- Turns the upright stroke of an air piston into the opposed travel of two gripper jaws, pushing and pulling.
- Datum: rod axis at the guide's floor, Z up, jaws closed, sizes in mm.
- Jaws, one at each side: T-slots slanted 40° from Z, leaning inward toward the top. Each slot is 5.4 wide and 2.65 across the slant; its outer face meets the floor at X ±11.13. The lip behind it is 2.4 thick, with a 3.0 gap for a neck.
- Above: a plate at Z 8.7. The stroke is 2.98 upward; the floor is the lower stop.
- Below: a 5.0 bore from Z −2.8 to −13.3, and an O-ring of 4.8 bore, 4.6 once fitted, that the rod enters from above.
- Piston: seats the rod's end at Z −21.1 in a socket 1.4 deep, 4.2 round with flats 3.6 apart along Y. An M2.5 screw reaches 4.1 into the rod.
- Worst load: 267 N down and 246 N sideways on one wing, 360 N square to the slant.
- 1,500 a year; greased.

Rod and head are one piece, because a joint between them would have to carry the side thrust. The rod is turned from 16MnCr5 bar and the head milled. The piece is case-hardened above the thread, then wings and rod are ground. The core stays tough.

The head is 5.4 mm high. Raised by 2.98 mm, it stops 0.3 mm under the plate. Its wings are 5.2 mm wide and 2.6 mm thick. Each bears on two cheeks of 1.1 mm over about 6.8 mm of slant, so a single loaded wing sees 360 / 15 = 24 MPa. The grooves behind the wings are 2.6 mm wide, which admits the grinding wheel and leaves the lips loose on their far side.

The rod is 4.96 mm for the 5 mm bore. A 15° taper starts at 4.3 mm and opens the O-ring gently. A pilot with two flats, 0.02 mm smaller than the socket, centres and clocks the piston.

CAD program (CadQuery, mm):

```python
"""Wedge hook."""

import math
import cadquery as cq

edge_break = 0.2
lead_in = 0.3
floor_z = 24.3
jaw_top = 9.7
wedge_angle = 40
wedge_width, wedge_neck, wedge_height = 5.2, 2.6, 5.4
wing_foot = 11.1  # where the wing's back would meet the floor
wedge_d = 21  # over the wings' turned tips
wing, lip = 2.6, 2.4  # square to the slant; slot and grooves admit the grinding wheel
loose_play = 0.1
rod_bore, rod_play = 5, 0.04
rod_tip, rod_lead_angle = 4.3, 15  # the lead-in starts 0.3 under the fitted seal's bore
pilot_d, pilot_flats, pilot_corner, pilot_length, pilot_play = 4.2, 3.6, 1, 1.6, 0.02  # centres and clocks the piston
rod_thread, rod_drill = 5, 5.8  # M2.5
piston_z = 1.3
hub_z = 3.3
rod_socket = 1.4
PITCH = {2: 0.4, 2.5: 0.45, 3: 0.5}  # ISO metric coarse
point_angle = 140
slant = math.radians(wedge_angle)
rod_d = rod_bore - rod_play
rod_length = floor_z - (piston_z + hub_z - rod_socket)
rod_lead = (rod_d - rod_tip) / 2 / math.tan(math.radians(rod_lead_angle))


def point_length(d):
    return d / 2 / math.tan(math.radians(point_angle / 2))


def hole(*steps, mouth=0, point=False):
    """A hole down from the origin: steps of (diameter, depth), a chamfer at the mouth, and the drill's point."""
    first, (last, depth) = steps[0][0], steps[-1]
    outline, level = [(0, 0), (first / 2 + mouth, 0)], mouth
    for d, deep in steps:
        outline += [(d / 2, -level), (d / 2, -deep)]
        level = deep
    outline.append((0, -depth - point * point_length(last)))
    return cq.Workplane("XZ").polyline(list(dict.fromkeys(outline))).close().revolve(360, (0, 0, 0), (0, 1, 0))


def tapped(d, thread, drill, mouth=edge_break):
    return hole((d, thread), (d - PITCH[d], drill), mouth=mouth, point=True)


def pilot(play=0):
    """Section of the piston's socket and, less the play, of the rod's end."""
    r, flat = (pilot_d - play) / 2, (pilot_flats - play) / 2
    x = math.sqrt(r**2 - flat**2)
    return (
        cq.Workplane("XY")
        .moveTo(-x, -flat)
        .lineTo(x, -flat)
        .threePointArc((r, 0), (x, flat))
        .lineTo(-x, flat)
        .threePointArc((-r, 0), (-x, -flat))
        .close()
        .extrude(pilot_length)
        .edges("|Z")
        .fillet(pilot_corner)
    )


def slanted(depth, z):
    """Point (x, height) on the slanted face that lies so deep under the wing's back."""
    return (wing_foot - depth / math.cos(slant) - z * math.tan(slant), z)


def band(outer, inner, low=-1, high=jaw_top + 1):
    return [slanted(inner, low), slanted(outer, low), slanted(outer, high), slanted(inner, high)]


# The origin lies under the head, on the rod's axis
top = slanted(0, wedge_height)[0]
turned = (
    cq.Workplane("XZ")
    .polyline([(0, 0), (wedge_d / 2 - lead_in, 0), (wedge_d / 2, lead_in), (wedge_d / 2, wedge_height), (0, wedge_height)])
    .close()
    .revolve(360, (0, 0, 0), (0, 1, 0))
)
wedge = (
    cq.Workplane("XZ")
    .polyline([(-wing_foot, 0), (wing_foot, 0), (top, wedge_height), (-top, wedge_height)])
    .close()
    .extrude(wedge_width / 2, both=True)
    .intersect(turned)
)

# Grooves for the jaws' lips
for side in (1, -1):
    groove = (
        cq.Workplane("XZ", origin=(0, -side * wedge_neck / 2, 0))
        .polyline(band(wing, wing + lip + 2 * loose_play, high=wedge_height))
        .close()
        .extrude(side * wedge_width)
    )
    wedge = wedge.cut(groove).cut(groove.mirror("YZ"))

# Lead-in under the cheeks of the wings
for side in (1, -1):
    cheek = (
        cq.Workplane("YZ", origin=(side * slanted(wing, 2 * lead_in)[0], 0, 0))
        .polyline([(wedge_width / 2 - lead_in, 0), (wedge_width / 2, 0), (wedge_width / 2, lead_in)])
        .close()
        .extrude(side * wedge_d)
    )
    wedge = wedge.cut(cheek).cut(cheek.mirror("XZ"))

# Rod, with a lead-in for its seal, and pilot and thread for the piston
end = pilot_length - rod_length
rod = (
    cq.Workplane("XZ")
    .polyline([(0, 0), (0, end), (rod_tip / 2, end), (rod_d / 2, end + rod_lead), (rod_d / 2, 0)])
    .close()
    .revolve(360, (0, 0, 0), (0, 1, 0))
)
thread = tapped(2.5, rod_thread, rod_drill, mouth=0).rotate((0, 0, 0), (1, 0, 0), 180)
wedge = (
    wedge.union(rod)
    .union(pilot(pilot_play).translate((0, 0, -rod_length)))
    .faces("<Z")
    .edges()
    .chamfer(edge_break)
    .cut(thread.translate((0, 0, -rod_length)))
)

result = wedge
```
